When a technician slides a cassette station into its sorter, something under the station must find the guide slot before the mounting screws go in. That is this part's whole job.

The station's bottom plate is 6.5 mm thick and has one M5 thread right through it. A carriage passes 3.5 mm above the plate's inner face, so nothing may stand up there. The sorter's shelf lies 8 mm below the plate and is 6 mm thick; its slot is 12 mm wide and open at the end. There is free space down to 35 mm below the plate.

The part guides only and bears no weight. Allow for a careless push of 30 N sideways at its tip. It is used in a cleanroom, and we need 120 a year.

A round peg enters an open slot from any angle, so I make it a plain turned part. At 11 mm across it has 0.5 mm of play on each side of the slot.

It hangs 25 mm down. That is 11 mm past the shelf's underside, so a station lifted a little on its way in stays guided. The bottom edge is rounded to 3 mm so that it does not catch.

The M5 stud is turned on the same piece, which saves a separate screw. It is 6.4 mm long and ends 0.1 mm inside the plate. A 1.3 mm relief under the shoulder lets the peg seat flat. The peg has no flats for a spanner: it is screwed in by hand, and threadlocker keeps it there.

The relief, 3.8 mm across, is the weakest section. Without any help from the shoulder, the stud is held only from where its thread begins, 1.3 mm inside the plate. Then 30 N × 26.3 mm over 5.4 mm³ gives 146 MPa, just over half the yield strength of 6061-T6.

The part in build123d (millimetres):

```python
"""Peg."""

from build123d import *

END_T = 6.5
PEG_D = 11
PEG_L = 25
PEG_R = 3
PEG_THREAD = 5
PEG_RELIEF = 1.3


def turned(profile):
    """A solid of revolution about Z from (diameter, z)."""
    points = [Vector(d / 2, 0, z) for d, z in profile]
    return Solid.revolve(Face(Wire.make_polygon([p for k, p in enumerate(points) if (p - points[k - 1]).length > 1e-6])), 360, Axis.Z)


class Turned(BasePartObject):
    def __init__(self, profile, mode=Mode.ADD):
        super().__init__(turned(profile), mode=mode)


PEG_END = END_T - 0.1
PEG_STUD = [(PEG_D, 0), (PEG_THREAD - 1.2, 0), (PEG_THREAD - 1.2, PEG_RELIEF), (PEG_THREAD, PEG_RELIEF), (PEG_THREAD, PEG_END - 0.6), (PEG_THREAD - 1.2, PEG_END)]

with BuildPart() as peg:
    Turned([(0, -PEG_L), (PEG_D, -PEG_L), *PEG_STUD, (0, PEG_END)])
    fillet(peg.faces().sort_by(Axis.Z)[0].edges(), PEG_R)

result = peg.part
```
